The pressure shell of a DN50 hand-operated globe valve carries water, oil, steam or mild chemicals at 16 bar and -20 to 120 °C, and is tested at 24 bar. Measured from the pipe's axis at mid-length, it meets pipe flanges at ±115 mm (50 bore, raised face 100, four 18 holes on a 125 circle straddling the upright, 165 across at most). Above, a 130 mm bonnet flange is held by four M14 studs on a 105 circle at 45 degrees, its underside 87 up; its 83.8 spigot reaches down to 82 and its 65.8 lip to 78, round an 83.8 × 66 × 2 gasket. A disc 55 across, with a 60 degree cone that measures 48 at axis height, comes down from above with up to 14 kN and lifts 20. Flow direction must show, customers may tap drains later, and 3,000 are needed a year.

Fluid has to rise through a level seat between two ports in line, which calls for an S-shaped passage that no straight core can leave. The body is therefore investment cast in CF8, the cast form of 304, round a soluble core. Walls are 5.5 mm; at 24 bar the bulb's hoop stress is 2.4 × 48.5 / 5.5 = 21 MPa, with more at the neck, so fillets blend the branches.

The partition is 6 mm thick and its deck 8. The seat is cut into it: a 48 mm opening with a 30 degree band only 1.5 mm high, so the thrust gives a firm line of contact. Above the band it is relieved at 45 degrees.

The 84 mm recess is 4 deep, which shuts the gasket in and centres the spigot. Stud threads run through the full 14 mm of the top flange. Raised faces carry three shallow grooves. Flat pads on both sides leave places for tappings, and a raised arrow shows the flow.

CAD program (CadQuery, mm):

```python
"""Body."""

import cadquery as cq
from math import cos, radians, sin, tan

FACE_X, BORE_D = 115, 50
FLANGE_D, FLANGE_T, RAISED_D, RAISED_ROOT_D, RAISED_H = 160, 14, 100, 104, 3
BOLT_CIRCLE, BOLT_HOLE_D = 125, 18
GROOVE_DS, GROOVE_DEPTH = (65, 75, 85), 0.5
FLANGE_X = FACE_X - RAISED_H
BACK_X = FLANGE_X - FLANGE_T
EDGE = 0.5
WALL = 5.5
BULB_R, BULB_ARC, BULB_ANGLE = 54, 108, 32
PORT_BLEND, NECK_D, NECK_BLEND, JOINT_BLEND = 7, 74, 14, 4
PAD_X, PAD_W, PAD_Y, PAD_TAPER, PAD_BLEND = 71, 23, 42, 8, 3
ARROW_L, ARROW_W, ARROW_HEAD_L, ARROW_HEAD_W, ARROW_Z, ARROW_RISE = 44, 3, 11, 9, 15, 1.5
DECK_Z, DECK_T, PARTITION_X, PARTITION_T, PARTITION_BEND, PARTITION_BLEND = 2, 8, 33, 6, 8, 3
SEAT_D, SEAT_RING_D, SEAT_Z, SEAT_ANGLE = 48, 56, 4, 30
SEAT_BAND = 1.5  # the disc bears on this height of the cone only, at about 55 MPa; above it the seat is relieved at 45 degrees
SEAT_CONE = tan(radians(SEAT_ANGLE))
JOINT_D = 130
JOINT_T = 14
JOINT_Z = 84
STUD_CIRCLE = 105
STUD_D = 14
RECESS_D, RECESS_DEPTH, GASKET_BORE, GASKET_T, LIP_H, LIP_ROOM = 84, 4, 66, 2, 4, 1.5
GASKET_Z = JOINT_Z - RECESS_DEPTH
SPIGOT_Z = GASKET_Z + GASKET_T
LIP_Z = SPIGOT_Z - LIP_H


def turned(*outline):
    """The solid of revolution about Z of an outline of (diameter, z)."""
    return cq.Workplane("XZ").polyline([(d / 2, z) for d, z in outline]).close().revolve(360, (0, 0), (0, 1))


def cylinder(d, low, high):
    return cq.Workplane("XY", origin=(0, 0, low)).circle(d / 2).extrude(high - low)


def circles(part, d):
    return part.edges("%CIRCLE").filter(lambda e: abs(2 * e.radius() - d) < 0.01)


def bulb(offset, reach):
    """The bulb and its two ports out to reach, grown by offset; the ports' outside is the bore plus the wall."""
    a, crown = radians(BULB_ANGLE), BULB_ARC + offset
    top, port = BULB_R + offset, BORE_D / 2 + WALL + offset
    x, r = crown * sin(a), top - crown * (1 - cos(a))
    waist_x = x + (r - port) / tan(a / 2)
    return (
        cq.Workplane("XZ")
        .moveTo(-reach, 0)
        .lineTo(-reach, -port)
        .lineTo(-waist_x, -port)
        .tangentArcPoint((-x, -r), relative=False)
        .threePointArc((0, -top), (x, -r))
        .tangentArcPoint((waist_x, -port), relative=False)
        .lineTo(reach, -port)
        .lineTo(reach, 0)
        .close()
        .revolve(360, (0, 0), (1, 0))
    )


def seat_outline():
    """The seating band and its relief, as (diameter, z)."""
    band_d = SEAT_D + 2 * SEAT_BAND * SEAT_CONE
    return [(SEAT_D, 0), (band_d, SEAT_BAND), (band_d + 2 * (SEAT_Z - SEAT_BAND), SEAT_Z)]


def passage(reach=FACE_X + 1, top=JOINT_Z + 1):
    """The room for the fluid: inlet chamber, seat opening, outlet chamber and neck."""
    inner, outer = PARTITION_X, PARTITION_X + PARTITION_T
    partition = (
        cq.Workplane("XZ")
        .polyline([(-inner, BULB_R), (-inner, DECK_Z), (outer, DECK_Z), (outer, -BULB_R), (inner, -BULB_R),
                   (inner, DECK_Z - DECK_T), (-outer, DECK_Z - DECK_T), (-outer, BULB_R)])
        .close()
        .extrude(BULB_R, both=True)
    )
    for x, bend in ((inner, PARTITION_BEND), (outer, PARTITION_BEND + PARTITION_T)):
        partition = (
            partition.edges("|Y")
            .filter(lambda e: abs(abs(e.Center().x) - x) < 0.01 and abs(e.Center().z) < DECK_T)
            .fillet(bend)
        )
    # Blend the partition into the wall of the bulb
    around = cq.selectors.BoxSelector(
        (-outer - 1, -BULB_R, -BULB_R), (outer + 1, BULB_R, BULB_R), boundingbox=True
    )
    room = bulb(-WALL, reach).cut(partition).edges("not |Y").edges(around).fillet(PARTITION_BLEND)
    return (
        room.union(cylinder(NECK_D - 2 * WALL, 20, top).rotate((0, 0, 0), (0, 0, 1), 90))
        .cut(turned((0, -1), (SEAT_RING_D + 2 * (SEAT_Z + 1), -1), (SEAT_RING_D, SEAT_Z), (0, SEAT_Z)))
        .union(turned((0, -DECK_T), (SEAT_D, -DECK_T), *seat_outline(), (0, SEAT_Z)))
    )


def at_pad_foot(edge):
    """Whether an edge runs where the flank of a pad meets the bulb."""
    box = edge.BoundingBox()
    return max(-box.zmin, box.zmax) < PAD_W and box.xlen > 1 and abs(edge.Center().y) < PAD_Y - 0.1


def body_outside():
    under_joint = JOINT_Z - JOINT_T
    port = BORE_D + 2 * WALL
    # Pads for drain or bypass tappings
    spread = 2 * PAD_W * tan(radians(PAD_TAPER))
    pad = (
        cq.Workplane("XZ", origin=(0, PAD_Y, 0))
        .slot2D(2 * PAD_X, PAD_W)
        .workplane(offset=PAD_W)
        .slot2D(2 * PAD_X + spread, PAD_W + spread)
        .loft(ruled=True)
    )
    body = bulb(0, BACK_X).union(pad).union(pad.mirror("XZ"))
    body = body.edges().filter(at_pad_foot).fillet(PAD_BLEND)
    # Neck and joint flange
    neck_foot = cq.selectors.BoxSelector((-NECK_D, -NECK_D, 30), (NECK_D, NECK_D, BULB_R), boundingbox=True)
    body = body.union(cylinder(NECK_D, 0, under_joint)).edges(neck_foot).fillet(NECK_BLEND)
    body = body.union(
        turned((0, under_joint), (JOINT_D, under_joint), (JOINT_D, JOINT_Z - EDGE), (JOINT_D - 2 * EDGE, JOINT_Z), (0, JOINT_Z))
    )
    body = circles(body, NECK_D).edges(">Z").fillet(JOINT_BLEND)
    # Pipe flanges with raised faces
    flange = turned((0, BACK_X), (FLANGE_D, BACK_X), (FLANGE_D, FLANGE_X - EDGE), (FLANGE_D - 2 * EDGE, FLANGE_X),
                    (RAISED_ROOT_D, FLANGE_X), (RAISED_D, FACE_X), (0, FACE_X))
    for side in (-90, 90):
        body = body.union(flange.rotate((0, 0, 0), (0, 1, 0), side))
    body = circles(body, port).edges("<X or >X").fillet(PORT_BLEND)
    # Raised flow arrow
    head_x = ARROW_L / 2 - ARROW_HEAD_L
    arrow = (
        cq.Workplane("XZ", origin=(0, 0, ARROW_Z))
        .polyline([(-ARROW_L / 2, -ARROW_W / 2), (head_x, -ARROW_W / 2), (head_x, -ARROW_HEAD_W / 2), (ARROW_L / 2, 0),
                   (head_x, ARROW_HEAD_W / 2), (head_x, ARROW_W / 2), (-ARROW_L / 2, ARROW_W / 2)])
        .close()
        .extrude(BULB_R + 5)
    )
    return body.union(arrow.intersect(bulb(ARROW_RISE, BACK_X)))


body = body_outside().cut(passage())
for side in (-90, 90):
    for d in GROOVE_DS:
        groove = turned((d - 2 * GROOVE_DEPTH, FACE_X), (d, FACE_X - GROOVE_DEPTH), (d + 2 * GROOVE_DEPTH, FACE_X))
        body = body.cut(groove.rotate((0, 0, 0), (0, 1, 0), side))
body = body.cut(cylinder(RECESS_D, GASKET_Z, JOINT_Z))
body = body.cut(cylinder(GASKET_BORE, LIP_Z - LIP_ROOM, GASKET_Z))
# Four holes on each circle, straddling the centre lines
for x in (BACK_X, -FLANGE_X):
    body = body.cut(
        cq.Workplane("YZ", origin=(x, 0, 0))
        .polarArray(BOLT_CIRCLE / 2, 45, 360, 4)
        .circle(BOLT_HOLE_D / 2)
        .extrude(FLANGE_T)
    )
body = body.cut(
    cq.Workplane("XY", origin=(0, 0, JOINT_Z - JOINT_T))
    .polarArray(STUD_CIRCLE / 2, 45, 360, 4)
    .circle(STUD_D / 2)
    .extrude(JOINT_T)
)

result = body
```
